Two of these reach under a carton and lift it out of a rack. Each is welded to the front face of a steel cross tube; take that face and the carton's underside as datum.

The carton's centre is 259 out. The finished tip, with a separate 5 mm end cap, is 412 out. A 2 mm rubber pad lies between carton and tine. The rack leaves 50 mm of height under the carton. The cap plugs into the end and holds an M12 sensor, whose 17 mm hexagon nut and cable lie inside the tine; the cable enters from the cross tube. An M3 countersunk screw from below holds the cap, 6 back from the end and 14 off centre.

The payload is 300 N in all, but a carton set down askew may put it all on one tine. 120 a year.

The cable has to run inside, so a tube is the natural shape, and a catalogue size needs only sawing. I take 50 x 25 x 2 rectangular tube in S235, laid flat. It welds to the cross tube all round.

Height is the tight dimension. With the pad, the tine fills 27 of the 50 mm, which leaves 23 for lifting and lowering. Inside it is 21 high, and the sensor's nut measures 19.6 over its corners, so a lower tube would not take it.

Strength follows easily. With all 300 N on one tine, the root bends with 300 x 259 = 77,700 N mm. The section modulus is about 2,250 mm³, so it sees 35 N/mm² and the tip sinks about half a millimetre.

The length is 412 - 5 = 407. The only machining is one countersunk hole for the cap's screw, so that nothing stands out below to catch on the rack.

CAD program (FreeCAD, mm):

```python
"""Tine. x = 0 is the cross tube's front face; z = 0 is the tine's mid-height, 14.5 below the carton's underside."""

import FreeCAD as App
import Part
from FreeCAD import Vector

Z = Vector(0, 0, 1)
CLEAR = {3: 3.4, 4: 4.5, 5: 5.5, 6: 6.6, 8: 9}
COUNTERSINK = 2.24  # ISO 10642 head, in screw diameters
FORK_PLATE_T = 8
BEAM_TUBE = (50, 30, 4)
BEAM_SPACER = (20, 20, 34)
BEAM_X = FORK_PLATE_T + BEAM_SPACER[0]
TINE = (50, 25, 2)
FORK_TIP = 470
TINE_CAP_T = 5
TINE_ROOT = BEAM_X + BEAM_TUBE[1]
TINE_LENGTH = FORK_TIP - TINE_CAP_T - TINE_ROOT
TINE_SCREW = (14, 6)  # holds the cap from below: off centre, back from the end


def countersunk(shape, m, points, way, depth):
    head = COUNTERSINK * m / 2
    for p in points:
        shape = shape.cut(Part.makeCylinder(CLEAR[m] / 2, depth, p, way))
        shape = shape.cut(Part.makeCone(head, m / 2, head - m / 2, p, way))
    return shape


def rounded_bar(w, h, radius, length):
    bar = Part.makeBox(length, w, h, Vector(0, -w / 2, -h / 2))
    long_edges = [e for e in bar.Edges if abs(e.CenterOfMass.x - length / 2) < 1e-6]
    return bar.makeFillet(radius, long_edges)


def hollow_section(w, h, wall, length):
    """Welded steel tube: the outside corners have twice the wall as their radius."""
    outside = rounded_bar(w, h, 2 * wall, length)
    inside = rounded_bar(w - 2 * wall, h - 2 * wall, wall, length)
    return outside.cut(inside)


TINE_HOLE = Vector(TINE_LENGTH - TINE_SCREW[1], TINE_SCREW[0], -TINE[1] / 2)

tine = hollow_section(*TINE, TINE_LENGTH)
tine = countersunk(tine, 3, [TINE_HOLE], Z, TINE[2])

result = tine
Part.show(result)
```
